- Lower tier of a round, two-tier stand for a desktop globe. It rests flat on a shelf and holds keys and coins.
- Datum: its centre, at shelf level.
- Three posts stand on it with their feet 4 mm up. Each is 32 mm (radial) × 22 mm, centred at radius 76 mm, at -131°, -11° and 109°.
- Each post has two 2 mm pilot holes in its foot, 24 mm deep, at radii 68 and 84 mm, for 3 × 25 mm countersunk wood screws with 6 mm heads.
- The upper disc is 310 mm across, with its underside 60 mm up. Things 35 mm tall must pass in under it.
- 50 N pressed down on the disc's edge must not tip the stand, which weighs 1.4 kg in all, with the globe on it.
- The tray must not stick out past the disc.
- Indoor use; 50 a year.

The tipping load sets the diameter. At 266 mm the tray's edge lies 22 mm inside the disc's, so it takes 14 N × 133/22, about 85 N, to tip the stand.

One piece of 18 mm plywood, routed from the top in one set-up, gives floor and rim without a joint. The rim leaves 42 mm under the disc, enough for 35 mm things. The posts' feet fix the floor at 4 mm, and it lies on the shelf, so the things on it don't bend it.

The rim is 14 mm wide on top, and its inner wall slopes at 45°, so that a coin can be slid up and out with a finger. Six 3.4 mm holes are countersunk from below to 6.6 mm across, which sinks the screw heads 0.3 mm and keeps them off the shelf.

The part in FreeCAD (millimetres):

```python
"""Stand tray. The lower tier: a ring with a 45 degree inner wall round a thin floor."""

import FreeCAD as App
import Part
from FreeCAD import Vector

M3_CLEAR = 3.4
PLY_T = 18
TRAY_D = 266
TRAY_RIM = 14
TRAY_FLOOR = 4
POST_R, POST_ANGLE = 76, -131
POST_COUNT = 3
POST_HOLE_PITCH = 16  # between the two screws in each post's foot
WOOD_SCREW_HEAD = 6
WOOD_SCREW_SUNK = 0.3
POST_SEATS = [App.Rotation(Vector(0, 0, 1), POST_ANGLE + k * 360 / POST_COUNT) for k in range(POST_COUNT)]
POST_HOLES = [seat.multVec(Vector(POST_R + s * POST_HOLE_PITCH / 2, 0, 0)) for seat in POST_SEATS for s in (-1, 1)]

rim_r = TRAY_D / 2 - TRAY_RIM
recess_h = PLY_T - TRAY_FLOOR
tray = Part.makeCylinder(TRAY_D / 2, PLY_T)
tray = tray.cut(Part.makeCone(rim_r - recess_h, rim_r, recess_h, Vector(0, 0, TRAY_FLOOR)))

# screws go in from below, with 90 degree countersinks
sink_r = WOOD_SCREW_HEAD / 2 + WOOD_SCREW_SUNK
for p in POST_HOLES:
    tray = tray.cut(Part.makeCylinder(M3_CLEAR / 2, PLY_T, p))
    tray = tray.cut(Part.makeCone(sink_r, 0, sink_r, p))

result = tray
Part.show(result)
```
